- Anchors the rod of a boom cylinder at the rear of the boom's housing. It must come off for boom service.
- Datum: cylinder axis, on the housing's rear face.
- Housing: three tapped M16 holes on each side, 305 mm from the axis, at heights of -155, +5 and +165 mm.
- Rod flange, in front: four tapped M16 holes on an 80 mm square; a 48 mm port spigot points rearward.
- Stroke sensor, in front at +140 mm: two tapped M6 holes 30 mm either side, and a 16 mm plug between them.
- Room: floors lie 206 mm below the axis on both sides; hoses pass 38 mm behind the datum face.
- Load: 21.8 kN along the axis, in either direction.
- 60 a year.

The plate is a beam on two rows of bolts, 610 mm apart, with the cylinder in the middle. I make it a flat laser-cut piece of S355: ribs would stiffen it, but the hoses leave only 38 mm behind the housing, bolt heads included.

At 664 x 401 mm it covers all six housing bolts. The middle section loses 50 mm to the port hole and 22 mm to the sensor's plug, which leaves 329 mm. Each half of the load bends it over 265 mm: 10.9 kN x 265 mm / (329 x 20² / 6) = 132 MPa, against the 345 at which S355 yields in this thickness. So 20 mm is enough, and 10 mm bolt heads still clear the hoses by 8 mm. All holes are plain clearance holes, so the plate needs no tapping. The laser cuts all but the sensor's two 6.6 mm holes, which at a third of the plate's thickness are too small for it: it marks their centres, and they are drilled.

CAD program (CadQuery, mm):

```python
"""End plate. x points rearward from its mid-thickness, 10 mm behind the housing's rear face; z is the height above the ground, with the cylinder axis at y = 0, z = 1225."""

import cadquery as cq

M4 = 4
M5 = 5
M6 = 6
M8 = 8
M10 = 10
M12 = 12
M16 = 16
CLEAR = {M4: 4.5, M5: 5.5, M6: 6.6, M8: 9, M10: 11, M12: 13.5, M16: 17.5}
CHASSIS_TOP = 785
SEAT_T = 22
RING_H = 80
RING_STEP = 10
RING_Z = CHASSIS_TOP + SEAT_T
REGISTER = 2
TABLE_Z, TABLE_T = RING_Z + RING_H + RING_STEP - REGISTER, 20
SILL_Z = TABLE_Z + TABLE_T
SILL_H = 100
FLOOR_T = 4
FLOOR = SILL_Z + SILL_H + FLOOR_T
CEILING = 1435
END_PLATE_T, END_BOLT_Y, END_BOLT_Z = 20, 305, (1070, 1230, 1390)
SMALL_Z = 1225
ROD_BOLTS = (80, 80)
WIRE_Z = 1365


def square(spacing, about=(0, 0)):
    """Four spots at the corners of a rectangle."""
    return [(about[0] + i * spacing[0] / 2, about[1] + j * spacing[1] / 2) for i in (-1, 1) for j in (-1, 1)]


# It takes the boom cylinder's push
bottom, top = FLOOR + 10, CEILING - 5
result = (
    cq.Workplane("XY", origin=(0, 0, (bottom + top) / 2))
    .box(END_PLATE_T, 2 * (END_BOLT_Y + 27), top - bottom)
    .edges("|X")
    .fillet(10)
    .faces(">X")
    .workplane(origin=(0, 0, 0))
    .pushPoints([(side * END_BOLT_Y, z) for z in END_BOLT_Z for side in (-1, 1)] + square(ROD_BOLTS, (0, SMALL_Z)))
    .hole(CLEAR[M16])
    .pushPoints([(-30, WIRE_Z), (30, WIRE_Z)])
    .hole(CLEAR[M6])
    .pushPoints([(0, WIRE_Z)])
    .hole(22)  # the sensor's plug
    .pushPoints([(0, SMALL_Z)])
    .hole(50)  # the hollow rod's oil ports
)
```
